- The turning output of a robot's hollow wrist; it carries a 12 kg tool. 1,500 a year.
- Datum: the tool face. All depths run back from it.
- Tool side: 62 mm register, 50 mm bore, eight M4 threads and a 4 mm dowel on a 56 mm circle.
- Crossed roller bearing, 70 mm bore, from 27 to 35 mm. A gear fills its rear half, ends at 31 mm, and is pulled up by six M3 screws on a 57.5 mm circle; the two clamp the inner ring.
- A 75 mm lip seal runs from 24 to 27 mm.
- The fixed front plate ends at 24 mm.
- A fixed bush stands in the bore. It is 49.6 mm across up to 13.5 mm, and tapers from there to its end at 12 mm. Grease must not pass it.
- Peak torque 21 N m; spatter outside.
- A zero mark on top.

The tool side leaves a ring between 50 and 62 mm, and M4 threads on 56 mm have only 1 mm of metal on each side. Aluminium threads would be weak there, so the flange is 42CrMo4, turned from tube and blackened.

From the back, a 70 mm spigot enters the bearing and ends at 30.5 mm, half a millimetre short of the gear. The screws thus clamp the inner ring, not the two spigots. A 75 mm shoulder stops the ring, and is also the seal's track. A sharp rear edge could cut the lip as the flange goes in, so the edge has a polished radius of 0.4 mm. The radius ends at 26.6 mm, just behind the lip, which runs at 26 to 26.4 mm. In steel that is only turned, at about 30 HRC, the lip would wear a groove. The track is therefore induction-hardened to 55 HRC and then ground without spiral marks. The 70 mm spigot is finished after the hardening, as the heat can warp it.

The 88 mm disc starts at 23 mm, 1 mm clear of the fixed plate, and is 18 mm thick. A groove in the bore, from 14.85 to 17.5 mm, holds a ring seal against the bush. The M4 threads are 8 mm deep, and their drill points end at 10.4 mm; 6 mm more would break into that groove. The M3 threads stop short of it from behind. A drilled dimple marks zero.

The part in CadQuery (millimetres):

```python
"""Tool flange. The origin is the wrist centre: the tool face lies at x = 100 and looks along +X, so a depth is 100 - x. The zero mark is on the +Z side."""

import math
import cadquery as cq


def ring(circle, count, start=0, at=(0, 0)):
    return fan(circle, [start + 360 * k / count for k in range(count)], at)


def fan(circle, angles, at=(0, 0)):
    return [(at[0] + circle / 2 * math.cos(math.radians(a)), at[1] + circle / 2 * math.sin(math.radians(a))) for a in angles]


FLANGE_FACE = 100
PILOT_PLAY = 0.04
MARK = 3
PITCH = {3: 0.5, 4: 0.7}
ZERO_MARK = (44, (82, 0))
BEVEL_SCREWS = ring(57.5, 6)
WRIST_BORE, FLANGE, FLANGE_PILOT, FLANGE_SCREWS = 50, 88, 62, ring(56, 8, 22.5)
FLANGE_DOWEL, BORE_GROOVE = fan(56, (90,)), (82.5, 85.15)
TRACK_EDGE = 0.4  # polished radius at the rear of the seal's track, which is hardened to 55 HRC and ground free of lead


def turned(plane, profile, points):
    """Turned solids from (diameter, height) pairs, standing on the plane at the points."""
    tool = (
        cq.Workplane("XZ")
        .polyline([(d / 2, t) for d, t in profile])
        .close()
        .revolve(360, (0, 0, 0), (0, 1, 0))
        .val()
    )
    return cq.Workplane(plane).pushPoints(points).eachpoint(lambda loc: tool.moved(loc), True)


def blind_thread(m, a, b):
    """A thread from a to b, with the tap drill's hole and point beyond it."""
    way, core = math.copysign(1, b - a), round(m - PITCH[m] + 0.01, 1)
    floor = b + way * 2 * PITCH[m]
    return [(0, a), (m, a), (m, b), (core, b), (core, floor), (0, floor + way * 0.3 * core)]


def reamed(d, a, b):
    """A blind dowel hole, with the drill's hole and point beyond it."""
    way, core = math.copysign(1, b - a), d - 0.2
    return [(0, a), (d, a), (d, b), (core, b), (core, b + way / 2), (0, b + way * (0.5 + 0.3 * core))]


def zero_mark(t):
    return [(0, t + 1), (MARK, t + 1), (MARK, t - 1), (0, t - (1 + 0.3 * MARK))]


TOOL_FLANGE = [(WRIST_BORE + 1, 69.5), (69, 69.5), (69.99, 70), (69.99, 73), (75, 73), (75, 77), (FLANGE, 77), (FLANGE, 94.5), (FLANGE - 1, 95), (FLANGE_PILOT - PILOT_PLAY, 95),
               (FLANGE_PILOT - PILOT_PLAY, FLANGE_FACE - 0.3), (FLANGE_PILOT - 0.6, FLANGE_FACE), (WRIST_BORE, FLANGE_FACE),
               (WRIST_BORE, BORE_GROOVE[1]), (53, BORE_GROOVE[1]), (53, BORE_GROOVE[0]), (WRIST_BORE, BORE_GROOVE[0]), (WRIST_BORE, 70)]

flange = (
    cq.Workplane("XY")
    .polyline([(x, d / 2) for d, x in TOOL_FLANGE])
    .close()
    .revolve(360, (0, 0, 0), (1, 0, 0))
    .edges("%CIRCLE")
    .filter(lambda e: abs(e.Center().x - 73) < 0.1 and e.radius() > 37)
    .fillet(TRACK_EDGE)  # the lip slides over it
)

flange = (
    flange
    .cut(turned("YZ", blind_thread(3, TOOL_FLANGE[0][1], 79), BEVEL_SCREWS))
    .cut(turned("YZ", blind_thread(4, FLANGE_FACE, FLANGE_FACE - 8), FLANGE_SCREWS))
    .cut(turned("YZ", reamed(4, FLANGE_FACE, FLANGE_FACE - 6), FLANGE_DOWEL))
    .cut(turned("XY", zero_mark(ZERO_MARK[0]), [ZERO_MARK[1]]))
)

result = flange
```
